Job: guide a rubber track at the outer end of a pool robot's roller, and carry that end of the roller on its axle.

Positions along the axle, from the robot's middle, in mm:
- Fixed steel axle, 8 diameter, on which the wheel turns at 53 rpm, lubricated by water
- Gear ring: end face at 166, with a bore 40.9 across to centre on; inside the bore, three bosses 7.3 across, flush with the end face, with holes for 3.5 mm screws on a 15 radius, 120° apart
- Idler gear that drives the ring: end face at 165.7, reaching to 23.4 from the axle's axis, so behind the wheel's flange
- Track: 19 wide, from 168 to 187, its inside running 31 from the axis; 3.5 thick plus lugs; stretched on over the side
- Thrust collar: face at 190

The worst load is 85 N, when the robot is dragged over the pool's edge full of water. Sand and chlorine are present. Production is 80,000 a year.

The wheel is its own bearing, so it is acetal, which runs on wet steel without a separate bush. Injection moulding with two side slides forms the track's groove.

The groove is 19.6 mm wide, 0.3 mm free on each side of the track. Flanges 70 mm across stand 4 mm above the rim: enough to keep the track on, yet low enough to stretch it over.

Inside, a 2.5 mm web takes the three screws, and six ribs tie hub to rim. Web, rim and hub stay near 2.5 mm. The flanges are thinner: 1.6 mm at the edge beside the gear, where the idler leaves only 0.3 mm free, and 2.1 mm outside.

The bore is 8.2 mm near the gear and opens to 8.6 mm outside for the core pin. If only 10 mm of it bears, 85 N gives 1.1 MPa, which is low for acetal at this speed.

A raised ring, 1.8 mm high, centres the wheel in the gear.

The model, in CadQuery:

```python
"""Wheel."""

import cadquery as cq

WALL = 2.5
DRAFT = 1
CLEAR = {2.9: 3.4, 3.5: 4.2, 4.2: 5}
AXLE_D = 8
RUN = 0.3  # play of wet bushes
GEAR_X1 = 166
WHEEL_R, WHEEL_FLANGE_R, WHEEL_X1 = 31, 35, 189.5
WHEEL_SCREW_R = 15
TRACK_X0 = 168
TRACK_W = 19


def revolved(profile):
    """A half section (radius, z) revolved about z."""
    return cq.Workplane("XZ").polyline(profile).close().revolve(360, (0, 0), (0, 1))


bore, web, seat = (AXLE_D + RUN) / 2, GEAR_X1 + WALL, TRACK_X0 + TRACK_W + 0.3

wheel = revolved([
    (bore + 0.5, GEAR_X1),
    (WHEEL_FLANGE_R, GEAR_X1),
    (WHEEL_FLANGE_R, TRACK_X0 - 0.4),
    (WHEEL_R, TRACK_X0 - 0.3),
    (WHEEL_R, seat),
    (WHEEL_FLANGE_R, seat + 0.1),
    (WHEEL_FLANGE_R, WHEEL_X1),
    (WHEEL_R - 2.3, WHEEL_X1),
    (WHEEL_R - 2.6, web),
    (bore + 2.8, web),
    (bore + 2.5, WHEEL_X1),
    (bore + 0.17, WHEEL_X1),
    (bore - 0.05, GEAR_X1 + 0.5),
])
wheel = wheel.edges(
    cq.selectors.BoxSelector((-40, -40, web - 0.1), (40, 40, web + 0.1), boundingbox=True)
).fillet(1)

# centres the toothed ring
ring = revolved([
    (19, GEAR_X1),
    (19.1, GEAR_X1 - 1.8),
    (19.9, GEAR_X1 - 1.8),
    (20.3, GEAR_X1 - 1.4),
    (20.33, GEAR_X1),
])

# land for the gate
land = (
    cq.Workplane("XY", origin=(-WHEEL_SCREW_R, 0, GEAR_X1))
    .workplane(invert=True)
    .circle(4.2 / 2)
    .extrude(1.8, taper=DRAFT)
)

rib_x0, rib_x1 = bore + 1.5, WHEEL_R - 1.5
ribs = (
    cq.Workplane("XY", origin=(0, 0, web - 1))
    .polarArray((rib_x0 + rib_x1) / 2, 30, 360, 6)
    .rect(rib_x1 - rib_x0, 1.8)
    .extrude(WHEEL_X1 - 8 - (web - 1), taper=0.55)
)

wheel_screws = (
    cq.Workplane("XY", origin=(0, 0, GEAR_X1 - 1))
    .polarArray(WHEEL_SCREW_R, 0, 360, 3)
    .circle(CLEAR[3.5] / 2)
    .extrude(WALL + 2)
)

result = wheel.union(ring).union(land).union(ribs).cut(wheel_screws)
```
